This piece closes one end of a 32 mm air cylinder and guides its rod. The same piece serves both ends, so 6,000 a year are needed. Depths are from the body's end face, inward.

- Body: 34 mm seat with a shoulder at 8.2 mm; a 1.5 mm circlip in a groove from 2.6 to 4.3 mm, whose ears reach in to 24.8 mm diameter.
- Bracket outside: 22 mm locating hole, 4 mm deep.
- Rod: 12 f7, sliding at up to 500 mm/s, greased; the load has its own guide.
- Bought seals: rod seal with wiper, 12 × 18 × 3.6; O-ring 32 × 1.
- A nitrile ring, 26 × 14.5 × 3, rests on the inner face at 8.2 mm. It must stay put and be free to squeeze by 1.4 mm.
- Loads: 15 bar from inside; landings of 2.9 kN through the nitrile ring; a soft ring strikes the outer face with 2.3 kN.

Rod guide and seal grooves must share one axis, so they are turned in one chucking, from 6061-T6 bar. Hard anodising lets the rod run directly on the aluminium. The guide is bored to 12.06 mm to allow for the coating and keeps a land 6.4 mm long.

The 3.9 mm flange fills the seat up to the circlip groove. Its own groove, 32.4 mm across, squeezes the O-ring by a fifth. The boss is 21.95 mm, to enter the 22 mm hole, and its 1 mm root radius still clears the circlip's ears.

A 2 mm wall in front of the rod seal keeps the seal in and takes the stop's blow, so the seal groove has 0.5 mm corner radii. Inside, a 15 mm nose with a 15.6 mm lip grips the rubber ring. The nose is 1.5 mm long, which leaves the other 1.5 mm free to squeeze.

The part in FreeCAD (millimetres):

```python
"""Cover. z = 0 is the face of the locating boss, 3 mm outside the body's end face, and z runs inward: a depth in the body is z - 3."""

import FreeCAD as App
import Part
from FreeCAD import Vector

EDGE = 0.3  # broken edges and small lead-ins
FINE_EDGE = 0.2  # beside narrow shoulders
ROOT_R = 0.5  # in the corners of loaded grooves
SEAT_D = 34  # the covers' seats
CLIP_GROOVE_W = 1.7
CLIP_LAND = 2.6
ROD_D = 12
BOSS_D, BOSS_H, BOSS_R = 22 - 0.05, 3, 0.8  # the locating boss is 22 0/-0.05 once anodised
BOSS_ROOT_R = 1
FLANGE_D, FLANGE_T = SEAT_D - 0.1, 3.9  # 0.05 of play in the seat and 0.15 behind the circlip once cover and body are anodised
FLANGE_EDGE = 0.1  # leaves the face that bears on the body's shoulder wide
GUIDE_D = ROD_D + 0.06  # 12 F8 once anodised
WIPER_HOLE_D, WIPER_HOLE_L = 13.5, 2  # this wall keeps the rod seal in and takes the stop's blow
ROD_SEAL_D = 18
ROD_SEAL_GROOVE_W = 4
SQUEEZE = 0.2  # of every O-ring's cord
COVER_CORD = 1
COVER_GROOVE_W = 1.4
NOSE_D, NOSE_L = 15, 1.5  # carries the bumper, which stands 1.5 proud and gives 1.1 under the rated landing at 10 bar
NOSE_LIP_D = 15.6
NOSE_LIP_L = 0.4
CLIP_DEPTH = CLIP_LAND + CLIP_GROOVE_W
SEAT_DEPTH = CLIP_DEPTH + FLANGE_T
FLANGE_FROM, FLANGE_TO = BOSS_H + CLIP_DEPTH, BOSS_H + SEAT_DEPTH
COVER_L = FLANGE_TO + NOSE_L
COVER_GROOVE_D = SEAT_D - 2 * COVER_CORD * (1 - SQUEEZE)
COVER_GROOVE_FROM = (FLANGE_FROM + FLANGE_TO - COVER_GROOVE_W) / 2


def disc(d, z, length):
    """A round step or bore on the axis, from z upward."""
    return Part.makeCylinder(d / 2, length, Vector(0, 0, z))


def groove(root_d, outer_d, z, width):
    """A groove round the outside, from z upward."""
    return disc(outer_d, z, width).cut(disc(root_d, z, width))


def rims(piece, *wanted):
    """The circular edges of the given (diameter, z)."""
    circles = [e for e in piece.Edges if isinstance(e.Curve, Part.Circle)]
    return [e for e in circles if any(abs(2 * e.Curve.Radius - d) + (e.Curve.Center - Vector(0, 0, z)).Length < 1e-4 for d, z in wanted)]


cover = disc(BOSS_D, 0, FLANGE_FROM).multiFuse([
    disc(FLANGE_D, FLANGE_FROM, FLANGE_T),
    disc(NOSE_D, FLANGE_TO, NOSE_L),
    disc(NOSE_LIP_D, COVER_L - NOSE_LIP_L, NOSE_LIP_L),
]).removeSplitter()
cover = cover.cut(groove(COVER_GROOVE_D, FLANGE_D, COVER_GROOVE_FROM, COVER_GROOVE_W))
cover = cover.cut(disc(GUIDE_D, 0, COVER_L))
cover = cover.cut(disc(WIPER_HOLE_D, 0, WIPER_HOLE_L))
cover = cover.cut(disc(ROD_SEAL_D, WIPER_HOLE_L, ROD_SEAL_GROOVE_W)).removeSplitter()
cover = cover.makeFillet(BOSS_R, rims(cover, (BOSS_D, 0)))
cover = cover.makeFillet(BOSS_ROOT_R, rims(cover, (BOSS_D, FLANGE_FROM)))
cover = cover.makeFillet(ROOT_R, rims(cover, (ROD_SEAL_D, WIPER_HOLE_L), (ROD_SEAL_D, WIPER_HOLE_L + ROD_SEAL_GROOVE_W)))
cover = cover.makeChamfer(EDGE, rims(cover, (GUIDE_D, COVER_L)))
cover = cover.makeChamfer(FINE_EDGE, rims(cover, (NOSE_LIP_D, COVER_L), (FLANGE_D, FLANGE_FROM), (WIPER_HOLE_D, 0)))
cover = cover.makeChamfer(FLANGE_EDGE, rims(cover, (FLANGE_D, FLANGE_TO)))

result = cover
Part.show(result)
```
